Upper half of a toy quadcopter's hand controller, 200,000 a year; children drop it. Millimetres from the table under the bay's centre, y away from the player.

Lower half: seam z 17, lip 1.2 high, outline 107 × 72, 2 mm screws at ±39.8/−22.3 and, through the circuit board, ±13.5/26; their towers end at z 10.2.
Circuit board: top z 11.4, screws ±32.5/−14.8 and ±46/8.
Aircraft: stands at 0/1, 40 across, 20 high, on feet 4.2 × 2.5 at the corners of a 22 mm square, turned 2.3° anticlockwise; the cell box beneath ends at z 13.5.
Lid: 47.4 across, rim z 29.1 at the centre, falling 5.4° to the front; 2 mm pin along x at y 22.3, z 33.5; lugs 10.3 apart; 6 mm wide barb, top at y −20.75, z 20.95.
Sticks: pivots ±33/22.6/18.4, skirt radius 14.2, stem 4.9, swing 25°.
Trim pads: 13.5 across, flange 15.8 with keyways 1.7 wide at 45° and 225°, at ±40.1/−3.9, z 23 to 28.6.
Lamp: 3 mm at 0/32.8.
Cell clips: crowns at ±25.7, y −10.1 and 0.7, z 22.75; keep them down.

So many neighbours meet here that one moulding should locate them all. ABS takes drops and moulds cleanly at this volume. The deck is 1.5 mm thick and the sides 1.9 mm, because the lower half's lip needs a rebate there.

The bay's floor lies at z 15.5 and is 1.2 mm thick, which leaves 0.8 mm over the cell box. Two half rings on it locate two of the aircraft's feet.

Each stick gets a spherical mound, 14.6 mm inside, so the skirt runs 0.4 mm clear. The 17.4 mm square window stops the stem at 25°.

A knuckle about 10 mm wide stands between the lid's lugs. The latch catch hangs in the bay at z 21.2, 0.25 mm over the barb. An opening in the floor below it lets the core form its underside, so only the pin hole needs slides.

Bosses with 1.6 mm pilots take the 2 mm screws. Ribs end 0.25 mm above the cell clips, so the clips can't climb off.

CAD program (CadQuery, mm):

```python
"""Top housing."""

import math
import cadquery as cq

PITCH = 22
ARM = PITCH / math.sqrt(2)
ARM_ANGLES = (45, 135, 225, 315)  # front right, front left, rear left, rear right
OUTLINE = [(18.5, -52, -26), (39.8, -18, 13.7), (34.6, 22.2, 17.8), (16.5, 46.2, -8), (2.5, 27.3, 12)]
STEP = [(23.5, -2.5, 6.5), (32.8, 3.9, -2.5), (62, 6.3, 2), (62, 48, 2)]  # the lower deck round the sticks
SEAM = 17
SHOULDER = 21.8
DECK = 26.2
STEP_H = 1.2
STEP_RUN = 1.6
BEVEL = 4.5
REAR_DECK = DECK - STEP_H
SIDE_LEAN, STEP_SIDE = 0.12, 0.4  # behind the step the side leans in further, so that the step runs down to the seam
DECK_EDGE, STEP_EDGE, MOUND_BLEND, COLLAR_BLEND, BEZEL_BLEND, SMALL_EDGE = 1.2, 1.2, 1.5, 0.5, 0.6, 0.3
WALL = 1.5
SIDE_WALL = 1.9
LIP_H = 1.2
SEAM_BREAK = 0.25
BAY_R, BAY_WALL, BAY_FLOOR = 23.7, 1.2, 15.5
RIM_Z, RIM_SLOPE = 29.1, 5.4
NEST_Y = 1
NEST_OUT = 0.9
NEST_R = 3.1
NEST_WALL = 0.9
NEST_H = 2.6
BLOCK_W, BLOCK_Y, BLOCK_Z = 13, 15.6, 27.8
PANEL_W, PANEL_Y, PANEL_H = 19, 34, 0.9
HINGE_Y = 22.3
HINGE_Z = 33.5
KNUCKLE_W = 10
KNUCKLE_R = 2
PIN_D = 2
COLLAR_NOTCH_Z = 30.9
TONGUE_Y = -19.9
CATCH_W = 6
CATCH_Z = 21.2
CATCH_H = 2.4
CATCH_PLAY = 0.25
STICK_X, STICK_Y, PIVOT_Z = 33, 22.6, 18.4
MOUND_R, MOUND_WALL, GATE, GATE_R = 16, 1.4, 17.4, 4.6
PAD_X, PAD_Y, PAD_R, PAD_TOP, PAD_PLAY, BEZEL_R, BEZEL_H = 40.1, -3.9, 6.75, 28.6, 0.25, 7.9, 1.4
PAD_FLANGE_R = 7.9
PAD_KEY = 1.2
BOARD_Z = 10.2
BOARD_T = 1.2
BOARD_TOP = BOARD_Z + BOARD_T
LAMP_Y = 32.8
LAMP_D = 3
PILOT_D = 1.6
BOSS_D = 4.2
GRIP_SCREW, NOSE_SCREW, BOARD_SCREWS = (39.8, -22.3), (13.5, 26), [(32.5, -14.8), (46, 8)]
CELL_YS = (-10.1, 0.7)
BOX = (50, 21.5)
BOX_WALL = 1.4
STRIP_T = 0.25
CLIP_TOP = 22.5
CLIP_X = (BOX[0] + BOX_WALL) / 2


def polar(radius, angle):
    return cq.Vector(radius * math.cos(math.radians(angle)), radius * math.sin(math.radians(angle)), 0)


def tan(angle):
    return math.tan(math.radians(angle))


def both_sides(*places):
    return [(side * x, y) for x, y in places for side in (-1, 1)]


def mirrored(half):
    return half + [(-x, y, r) for x, y, r in reversed(half)]


def contour(arcs, inset=0.0, z=0.0):
    """A wire of arcs (x, y, radius) and their tangents, anticlockwise; a negative radius is a hollow."""
    arcs = [(cq.Vector(x, y, z), r - inset) for x, y, r in arcs]
    pairs = list(zip(arcs, arcs[1:] + arcs[:1]))
    normals = [math.degrees(math.atan2((b - a).y, (b - a).x) - math.acos((ra - rb) / (b - a).Length)) for (a, ra), (b, rb) in pairs]
    edges = []
    for k, ((a, ra), (b, rb)) in enumerate(pairs):
        start, end = normals[k - 1], normals[k]
        sweep = (end - start) % 360 - (360 if ra < 0 else 0)
        edges.append(cq.Edge.makeThreePointArc(a + polar(ra, start), a + polar(ra, start + sweep / 2), a + polar(ra, end)))
        edges.append(cq.Edge.makeLine(a + polar(ra, end), b + polar(rb, end)))
    return cq.Wire.assembleEdges(edges)


def lofted(arcs, *sections):
    """A solid with straight flanks through a contour at each (inset, z)."""
    return cq.Workplane(obj=cq.Solid.makeLoft([contour(arcs, inset, z) for inset, z in sections], True))


def drafted(arcs, z0, z1, draft=1.0, inset=0.0):
    """A prism of a contour that has its size at z0 and narrows toward z1."""
    return lofted(arcs, (inset, z0), (inset + abs(z1 - z0) * tan(draft), z1))


def oblong(length, width, radius, x=0.0, y=0.0):
    """The arcs of a rectangle with round corners."""
    return [(x + i * (length / 2 - radius), y + j * (width / 2 - radius), radius) for i, j in ((1, -1), (1, 1), (-1, 1), (-1, -1))]


def post(diameter, z0, z1, draft=0.7, x=0.0, y=0.0):
    """A round post that has its diameter at z0 and narrows toward z1."""
    height = abs(z1 - z0)
    foot, up = cq.Vector(x, y, z0), cq.Vector(0, 0, z1 - z0)
    if not draft:
        return cq.Workplane(obj=cq.Solid.makeCylinder(diameter / 2, height, foot, up))
    return cq.Workplane(obj=cq.Solid.makeCone(diameter / 2, diameter / 2 - height * tan(draft), height, foot, up))


def brick(x0, x1, y0, y1, z0, z1):
    return cq.Workplane("XY", origin=(x0, y0, z0)).box(x1 - x0, y1 - y0, z1 - z0, centered=False)


def turned(*points):
    """A solid of revolution about z from (radius, z) corners."""
    return cq.Workplane("XZ").polyline(points).close().revolve(360, (0, 0, 0), (0, 1, 0))


def hinge_rod(radius, length):
    """A rod on the hinge's axis."""
    return cq.Workplane("XY").cylinder(length, radius).rotate((0, 0, 0), (0, 1, 0), 90).translate((0, HINGE_Y, HINGE_Z))


def copies(part, places):
    """The part at each of the places."""
    return cq.Workplane(obj=cq.Compound.makeCompound([part.val().moved(cq.Location((x, y, 0))) for x, y in places]))


def rounded_end(part, radius, end=">Z"):
    """The part with the edge of its top (or, with end "<Z", its bottom) face rounded."""
    return part.faces(end).edges().fillet(radius)


def gap(shape, edge):
    """The distance from a shape to a point within an edge."""
    return shape.distance(cq.Vertex.makeVertex(*edge.positionAt(0.4).toTuple()))


def new_edges(body, *parts):
    """The edges of a body that lie on no edge of the parts it was made from."""
    old = cq.Compound.makeCompound([edge for part in parts for edge in part.edges().vals()])
    return [edge for edge in body.edges().vals() if gap(old, edge) > 0.001]


def blended(body, added, radius):
    """The body with something added, and a fillet where they meet."""
    joined = body.union(added)
    return joined.newObject(new_edges(joined, body, added)).fillet(radius)


PLAN = mirrored(OUTLINE)
STICKS = both_sides((STICK_X, STICK_Y))
PADS = both_sides((PAD_X, PAD_Y))
RIM = cq.Plane(origin=(0, 0, RIM_Z), xDir=(1, 0, 0), normal=(0, -tan(RIM_SLOPE), 1))


def bevelled(foot, top, side, lean, bevel, edge):
    """The outline from its foot up: a side that leans in, the bevel, and a deck."""
    shoulder = top - (bevel - side - lean) * (DECK - SHOULDER) / BEVEL
    form = lofted(PLAN, (side, foot), (side + lean, shoulder), (bevel, top))
    if edge:
        form = form.edges().filter(lambda e: e.BoundingBox().zlen < 0.01 and e.Center().z > foot + 1).fillet(edge)
    return form


def deck_form(wall=0.0, side=0.0, foot=SEAM):
    """The top housing as a solid: side, bevel, two decks and the mounds. With walls given, the room under it, which has no blends."""
    bevel, top, edge = BEVEL + 0.45 * wall, DECK - wall, 0 if wall else DECK_EDGE
    step = lofted(mirrored(STEP), (0.3 - 0.3 * wall, foot), (-0.3 * wall, top - STEP_H), (-STEP_RUN - 0.3 * wall, top + 0.1))
    lowered = bevelled(foot - 0.2, top - STEP_H, side - 0.1, STEP_SIDE + 0.1, bevel, edge)
    mound = cq.Solid.makeSphere(MOUND_R - min(wall, MOUND_WALL), cq.Vector(0, 0, PIVOT_Z), cq.Vector(0, 0, 1), 3, 90, 360)
    mounds = copies(cq.Workplane(obj=mound), STICKS)
    form = bevelled(foot, top, side, SIDE_LEAN, bevel, edge).cut(step.cut(lowered))
    if wall:
        return form.union(mounds)
    form = form.faces(">Z").edges().filter(lambda brow: gap(step.val(), brow) < 0.001).fillet(STEP_EDGE)
    return blended(form, mounds, MOUND_BLEND)


def bay_form(grow=0.0):
    """The room in the bay, round the block under the hinge; grown, the outside of its wall and floor."""
    floor = BAY_FLOOR - grow
    inner = BAY_R - BAY_WALL + grow
    well = turned((0, floor), (inner - 0.35, floor), (inner + 0.1, HINGE_Z + 4), (0, HINGE_Z + 4))
    block = drafted(oblong(BLOCK_W + 1 - 2 * grow, 14, 2 - grow, 0, BLOCK_Y - 0.5 + grow + 7), floor - 1, BLOCK_Z - grow, 2)
    return rounded_end(well, 0.5 + grow, "<Z").cut(rounded_end(block, 1 - 0.5 * grow))


def knuckle():
    tower = drafted(oblong(KNUCKLE_W + 0.16, 2 * KNUCKLE_R + 0.2, 0.4, 0, HINGE_Y), REAR_DECK - 0.5, HINGE_Z, 0.6)
    return tower.union(hinge_rod(KNUCKLE_R - 0.03, KNUCKLE_W - 0.1))


def catch_shaft():
    """The way in the bay's floor through which the underside of the lid's catch is moulded."""
    foot = BAY_FLOOR - BAY_WALL - 0.5
    shaft = drafted(oblong(CATCH_W + 0.6, 4, 0.3, 0, TONGUE_Y - 2), foot, CATCH_Z, 0.6)
    return shaft.intersect(post(2 * (BAY_R - BAY_WALL), foot, CATCH_Z, 0.6))


def block_rooms():
    """The hollows under the block and the knuckle."""
    return [drafted(oblong(BLOCK_W - 2 * BAY_WALL, 5.2, 0.7, 0, BLOCK_Y + BAY_WALL + 2.8), SEAM, BLOCK_Z - BAY_WALL, 1),
            drafted(oblong(KNUCKLE_W - 2.4, 1.6, 0.4, 0, HINGE_Y), SEAM, HINGE_Z - 2.2, 0.6)]


inside = DECK - WALL
ledge = TONGUE_Y - CATCH_PLAY

collar = post(2 * BAY_R + 0.4, SHOULDER - 1, HINGE_Z, 1).intersect(cq.Workplane(RIM).rect(60, 60).extrude(-15))
top = blended(deck_form(), rounded_end(collar, SMALL_EDGE), COLLAR_BLEND)  # collar of the bay
bezel = rounded_end(post(2 * BEZEL_R + 0.4, REAR_DECK, DECK + BEZEL_H, 5), BEZEL_BLEND)
top = blended(top, copies(bezel, PADS), BEZEL_BLEND)
panel = rounded_end(drafted(oblong(PANEL_W + 2, 14, 4, 0, PANEL_Y - 6), REAR_DECK - 0.7, REAR_DECK + PANEL_H, 35), STEP_EDGE)
top = top.union(panel.intersect(drafted(PLAN, REAR_DECK - 0.9, REAR_DECK + 1.5, 45, BEVEL - 0.7)))
top = top.union(rounded_end(post(LAMP_D + 3, REAR_DECK - 1, REAR_DECK + PANEL_H + 0.5, 12, 0, LAMP_Y), SMALL_EDGE))
top = top.cut(brick(-9.5, 9.5, HINGE_Y - 3, HINGE_Y + 3, COLLAR_NOTCH_Z, HINGE_Z + 1))  # room for the lugs

# inside
top = top.cut(deck_form(WALL, SIDE_WALL, SEAM - 0.5))
top = top.cut(copies(post(2 * PAD_FLANGE_R + 0.9, SEAM, inside, 1), PADS))
top = top.cut(drafted(PLAN, SEAM - 0.1, SEAM + LIP_H + 0.2, 2, SIDE_WALL / 2 - 0.02))  # rebate for the lip
thinning = drafted(PLAN, SEAM, SHOULDER - 0.3, 1.5, 1.15).intersect(drafted(oblong(15, 8, 1, 0, -BAY_R), SEAM, SHOULDER, 1))
top = top.cut(thinning)  # the front wall thins where the bay comes near
top = top.union(bay_form(BAY_WALL).intersect(brick(-30, 30, -30, 30, 0, REAR_DECK - 0.3)))
rib = drafted(oblong(6.4, 1.1, 0.3), REAR_DECK - 0.1, CLIP_TOP + STRIP_T + 0.25, 0.55)
top = top.union(copies(rib, both_sides(*[(CLIP_X - 2.2, y) for y in CELL_YS])))  # they keep the cell contacts on their tabs
top = top.union(rounded_end(drafted(oblong(BLOCK_W + 0.6, 8.2, 1.8, 0, BLOCK_Y + 3.8), REAR_DECK - 0.6, BLOCK_Z + 0.3, 1), 0.3))
bay = bay_form()
opened = top.cut(bay)
lips = [lip for lip in new_edges(opened, top, bay) if abs(RIM.toLocalCoords(lip.positionAt(0.5)).z) < 0.001]
top = opened.newObject(lips).fillet(SMALL_EDGE)
top = top.union(knuckle())
for room in block_rooms():
    top = top.cut(room)
top = top.cut(hinge_rod(PIN_D / 2, KNUCKLE_W + 1))

# half rings that locate two of the aircraft's feet, and the lid's catch
nest = (
    post(2 * (NEST_R + NEST_WALL), BAY_FLOOR - 0.2, BAY_FLOOR + NEST_H, 1)
    .cut(post(2 * NEST_R, BAY_FLOOR + NEST_H + 0.1, BAY_FLOOR - 0.3, 1))
    .intersect(brick(0.6, 5, -5, 5, 0, DECK))
    .translate((ARM + NEST_OUT, 0, 0))
)
for angle in ARM_ANGLES[2:]:
    top = top.union(nest.rotate((0, 0, 0), (0, 0, 1), angle).translate((0, NEST_Y, 0)))
catch = (
    cq.Workplane("YZ", origin=(-CATCH_W / 2, 0, 0))
    .polyline([(ledge, CATCH_Z), (ledge, CATCH_Z + 0.5), (ledge - 1.4, CATCH_Z + CATCH_H), (0.6 - BAY_R, CATCH_Z + CATCH_H), (0.6 - BAY_R, CATCH_Z)])
    .close()
    .extrude(CATCH_W)
)
top = top.union(catch).cut(catch_shaft())

# openings for sticks, pads and lamp
gate = (
    cq.Workplane("XY", origin=(0, 0, REAR_DECK + 1))
    .box(GATE, GATE, MOUND_R, centered=(True, True, False))
    .edges("|Z")
    .fillet(GATE_R)
)
gates = copies(gate, STICKS)
opened = top.cut(gates)
pivots = [cq.Vector(x, y, PIVOT_Z) for x, y in STICKS]
lips = [lip for lip in new_edges(opened, top, gates)
        if all(min((lip.positionAt(t) - pivot).Length for pivot in pivots) > MOUND_R - 0.01 for t in (0, 1))]
top = opened.newObject(lips).fillet(SMALL_EDGE)
top = top.cut(copies(post(2 * (PAD_R + PAD_PLAY), inside - 0.5, PAD_TOP, 0), PADS))
top = top.cut(post(LAMP_D + 0.2, SHOULDER, PAD_TOP, 0, 0, LAMP_Y))
keys = cq.Workplane("XY", origin=(0, 0, inside - 0.8)).polarArray(PAD_R + PAD_PLAY + 1.2, 45, 360, 2).box(2, PAD_KEY, 2)
top = top.union(copies(keys, PADS))  # keys against turning

# screw bosses
bosses = [(place, BOARD_Z) for place in both_sides(GRIP_SCREW)] + [(place, BOARD_TOP) for place in both_sides(NOSE_SCREW, *BOARD_SCREWS)]
for (x, y), foot in bosses:
    roof = (DECK if y < 0 else REAR_DECK) - WALL
    pilot = turned((0, foot - 0.1), (PILOT_D / 2 + 0.4, foot - 0.1), (PILOT_D / 2, foot + 0.4), (PILOT_D / 2 - 0.13, roof - 0.5), (0, roof - 0.5))
    top = top.union(post(BOSS_D + 0.3, roof + 0.5, foot, 0.6, x, y)).cut(pilot.translate((x, y, 0)))
top = top.cut(drafted(PLAN, SEAM - 0.1, SEAM + SEAM_BREAK, 1, -2).cut(drafted(PLAN, SEAM + SEAM_BREAK + 0.1, SEAM - 0.2, 45, -0.1)))

result = top
```
